- Where it sits: between the feet of two upright posts in the welded stainless body of a canal grab. It ties the posts together and carries one end of a shelf.
- Posts: 30 mm square tube with 2 mm walls; their facing sides are 184 mm apart.
- Shelf: 5 mm plate, 60 mm wide, in the middle of the span. Its underside is level, 30 mm above the posts' feet.
- Nothing may hang below the posts' feet.
- Load: about 50 N from an oil block, a probe and their hoses.
- It dips in dirty fresh water every working day.
- Needed: 20 a year.

Strength decides nothing here. Even if one rail took all 50 N at mid-span, the moment would be 50 × 184 / 4 = 2,300 N mm, which is about 1 MPa in a 30 mm tube. The joints decide.

So the rail is 30 × 30 mm box tube in stainless 304 with a 2 mm wall, the same section as the posts. Equal walls heat evenly under TIG, and the rail's faces lie flush with the posts'. Its top comes out exactly at the shelf's underside, and its lower side level with the posts' feet.

It is sawn square at both ends to 184 mm. The welds close its ends against the posts. Without a vent, the air shut inside would expand and blow through the last weld, and a pinhole there would let canal water in. So the rail has a 3 mm hole in the middle of its lower side, drilled before welding. Once the shelf is welded on too and the rail has cooled, the hole is closed by TIG and ground flush, since nothing may hang below the posts' feet.

CAD program (CadQuery, mm):

```python
"""Body foot rail, along X with Z up; the origin is the middle of the tube, 15 above the posts' feet."""

import cadquery as cq

TUBE = 30
TUBE_R = 3
WALL = 2
BODY_Y = 152
YOKE_Y = BODY_Y - TUBE
length = 2 * (YOKE_Y - TUBE)
vent_d = 3

bore = (
    cq.Workplane("XY")
    .box(length, TUBE - 2 * WALL, TUBE - 2 * WALL)
    .edges("|X")
    .fillet(TUBE_R - WALL)
)

# vent for welding; closed by TIG and ground flush after the last weld has cooled
vent = cq.Workplane("XY", origin=(0, 0, -TUBE / 2)).circle(vent_d / 2).extrude(WALL)

result = (
    cq.Workplane("XY")
    .box(length, TUBE, TUBE)
    .edges("|X")
    .fillet(TUBE_R)
    .cut(bore)
    .cut(vent)
)
```
